Please design the contact ring through which a turntable's welding current passes from a turning shaft to fixed brushes. It carries up to 800 A at 60% duty and turns at 0.05 to 0.5 rpm, either way, two shifts a day.

Measure down from the shaft's shoulder, which is 59.9 across. Below it the steel shaft has a seat of 50.08, and a retaining clip sits at 52. The ring goes on from below.

Four copper-graphite brushes, 25 wide and 40 high, press on it with 22 to 38 N each. They cover 6 to 46 below the shoulder, and their faces are hollowed to a radius of 40.

Shaft and ring are lowered together through several bores of 90 before the brushes are fitted. Some grinding dust gets in. Yearly need: 60.

Copper is the choice because the ring must hand 200 A to each brush with little heat. Over a brush face of 25 x 40 that is 0.2 A/mm².

The outside is 80 across to suit the brushes, and it passes the 90 bores with 5 all round. The height of 52 fills the seat between shoulder and clip, and leaves 6 above and below the brushes.

The bore is 50 on a seat of 50.08. This press fit makes the electrical contact and turns the ring with the shaft. Copper grows more than steel when warm, so the grip can ease; the clip then keeps the ring from dropping.

The wall is 15 thick, solid enough to be skimmed if the brushes score it.

It is turned from thick copper tube, which wastes less than bar. A 1 mm chamfer at the bore's upper end starts it on the shaft. A 2 mm chamfer on the lower outside edge guides it through the bores.

The model, in build123d:

```python
"""Slip ring. Its lower end, at the clip, lies on z = 0, and the shaft's shoulder at z = 52."""

from build123d import *

SLIP_D = 80
SLIP_BORE = 50
SLIP_H = 52
Z = Vector(0, 0, 1)
ORIGIN = (0, 0, 0)
ADD = Mode.ADD


def rounded(points, plane=Plane.XY):
    """An outline whose corners may have a radius as their third number."""
    with BuildSketch(plane) as sketch:
        Polygon(*[p[:2] for p in points], align=None)
        for x, y, *radius in points:
            if radius:
                fillet(sketch.vertices().sort_by_distance((x, y, 0))[0], *radius)
    return sketch.sketch


def turned(profile, point=ORIGIN, along=Z, mode=ADD):
    """Revolves a profile of (diameter, height) corners, rounded where they have a third number."""
    frame = Plane(origin=point, z_dir=along)
    section = rounded([(d / 2, *rest) for d, *rest in profile], Plane(origin=point, x_dir=frame.x_dir, z_dir=-frame.y_dir))
    return revolve(section, Axis(point, along), mode=mode)


with BuildPart() as ring:
    turned([(SLIP_BORE, 0), (SLIP_D - 4, 0), (SLIP_D, 2), (SLIP_D, SLIP_H), (SLIP_BORE + 2, SLIP_H), (SLIP_BORE, SLIP_H - 1)])

result = ring.part
```
